The installer's 6.35 mm liquid pipe, flared at 45°, is joined here to an air conditioner's own 6 mm copper pipe. The part is brazed to the 6 mm pipe at one end, takes a standard 7/16-20 UNF flare nut at the other, and is held with a spanner while the nut is tightened at up to 18 Nm. It must stay tight with R32 at 4.15 MPa, indoors and sometimes wet with dew. Yearly need: 200,000.

Metal must seal on metal here, so the flare seat is a 45° cone turned in one setting with its thread. Free-cutting brass C360 suits both the lathe and silver brazing.

The part is 25 mm long. It starts with a 9 mm length of hexagon, 14 across flats, for the second spanner, so that tightening doesn't twist the copper pipe. Inside the hexagon a socket 6.1 in bore and 7 deep takes the pipe, with 0.05 mm a side for the solder. A 4.8 bore runs on to the cone and leaves a shoulder for the pipe to stop on.

Behind the thread, a relief 3 mm long and 9.1 across lets the thread tool run out. The wall there is still 2.1 mm. Tightening loads it most: the nut's pull runs from thread to cone and passes it by, but all 18 Nm twist it on their way to the hexagon. With 615 mm⁴ against torsion, 18,000 × 4.54 / 615 is about 133 MPa of shear, which counts as 133 × √3 = 230 MPa of tension; pressure adds hardly anything. Half-hard bar yields at some 300, but brazing can soften it to about 125, and so soft a neck starts to twist for good at 18 × 125 / 230 = 10 Nm, so a tightening test must show that the neck holds.

The model, in OpenSCAD:

```openscad
// Liquid union.

$fn = 96;

TUBE_D = 6;

// 6.35 flare, 45 degrees, 7/16-20 UNF
FLATS = 14;
THREAD = 11.11;
PITCH = 1.27;
BORE = 4.8;

UNION_L = 25;
UNION_HEX = 9;
UNION_RELIEF = 3;
UNION_SOCKET = 7;

r = THREAD / 2;
root = THREAD / 2 - 0.8 * PITCH;
nose = BORE / 2 + 0.3;
corner = FLATS / sqrt(3);

eps = 0.01;

module stem() {
    rotate_extrude()
        polygon([
            [0, UNION_HEX - eps],
            [root, UNION_HEX - eps],
            [root, UNION_HEX + UNION_RELIEF],
            [r, UNION_HEX + UNION_RELIEF],
            [r, UNION_L - r + nose],
            [nose, UNION_L],
            [0, UNION_L]
        ]);
}

difference() {
    union() {
        cylinder(r = corner, h = UNION_HEX, $fn = 6);
        stem();
    }
    translate([0, 0, -eps])
        cylinder(d = BORE, h = UNION_L + 2 * eps);
    translate([0, 0, -eps])
        cylinder(d = TUBE_D + 0.1, h = UNION_SOCKET + eps);
}
```
